A small drone camera tilts through 90 degrees in a sheet-metal cradle. A servo drives one side; the other side needs a bearing, and the camera's lead leaves through it.

Along the tilt axis, from outside:
- a fixed aluminium lug, 3.2 mm thick, with a 6 mm hole and a 2.2 mm slit from the hole downward;
- a gap of 0.8 mm;
- the cradle's cheek, 2 mm thick, with a 6 mm hole and a 2.2 mm slit that points up when the camera is level and forward when it looks down;
- the camera's body, 0.2 mm further in.

The lead is 1.8 mm thick, and its plug is too big for the holes. It must not escape through the slits. Camera and cradle weigh about 25 g. Sea water gets everywhere, and grease will not last. 1,000 a year.

With 25 g to carry, wear and salt matter more than strength, so I turn the bush from acetal, which runs dry on aluminium.

It is pressed into the lug with a 6.04 mm seat, and the cheek turns on its 5.9 mm journal. It ends flush with the cheek's inner face, clear of the camera. A flange 7.8 mm across stops it outside the lug. Behind the lug a barb 6.3 mm across opens into the 0.8 mm gap and keeps it from working out.

The bore is 3 mm for the 1.8 mm lead. Because the plug cannot pass, one side is slit 2.2 mm wide over the whole length, and the bush goes over the lead sideways. The slit also lets the barb close on its way through the lug. I fit the bush with its slit toward the rear: the lug's slit points down and the cheek's moves between up and forward, so no two ever line up and the lead stays in.

The part in FreeCAD (millimetres):

```python
"""Pivot bush."""

import FreeCAD as App
import Part
from FreeCAD import Vector

SHEET_T = 2
PIVOT_D = 6
PIVOT_BORE = 3
PIVOT_BARB_D = 6.3
PIVOT_GAP = 0.8
LUG_T = 3.2
LEAD_GAP = 2.2  # cheek, lug and bush are slit, so that the camera's lead is laid in from the side


def half_section(corners):
    """The half section of a round piece from (radius, z) corners."""
    points = [Vector(radius, 0, z) for radius, z in corners]
    return Part.Face(Part.makePolygon(points + points[:1]))


PIVOT_L = SHEET_T + PIVOT_GAP + LUG_T
PIVOT_NOSE = [(PIVOT_D / 2 - 0.35, -PIVOT_L), (PIVOT_D / 2 - 0.05, 0.3 - PIVOT_L), (PIVOT_D / 2 - 0.05, -LUG_T - PIVOT_GAP + 0.1), (PIVOT_BARB_D / 2, -LUG_T - 0.25), (PIVOT_BARB_D / 2, -LUG_T - 0.05)]
PIVOT_SEAT = [(PIVOT_D / 2 + 0.02, -LUG_T - 0.05), (PIVOT_D / 2 + 0.02, 0)]
PIVOT_FLANGE = [(PIVOT_D / 2 + 0.9, 0), (PIVOT_D / 2 + 0.9, 1.2)]

section = half_section([(PIVOT_BORE / 2, -PIVOT_L), *PIVOT_NOSE, *PIVOT_SEAT, *PIVOT_FLANGE, (PIVOT_BORE / 2, 1.2)])
bush = section.revolve(Vector(0, 0, 0), Vector(0, 0, 1), 360)
bush = bush.cut(Part.makeBox(PIVOT_D, LEAD_GAP, 3 * PIVOT_L, Vector(0, -LEAD_GAP / 2, -1.5 * PIVOT_L)))

result = bush
Part.show(result)
```
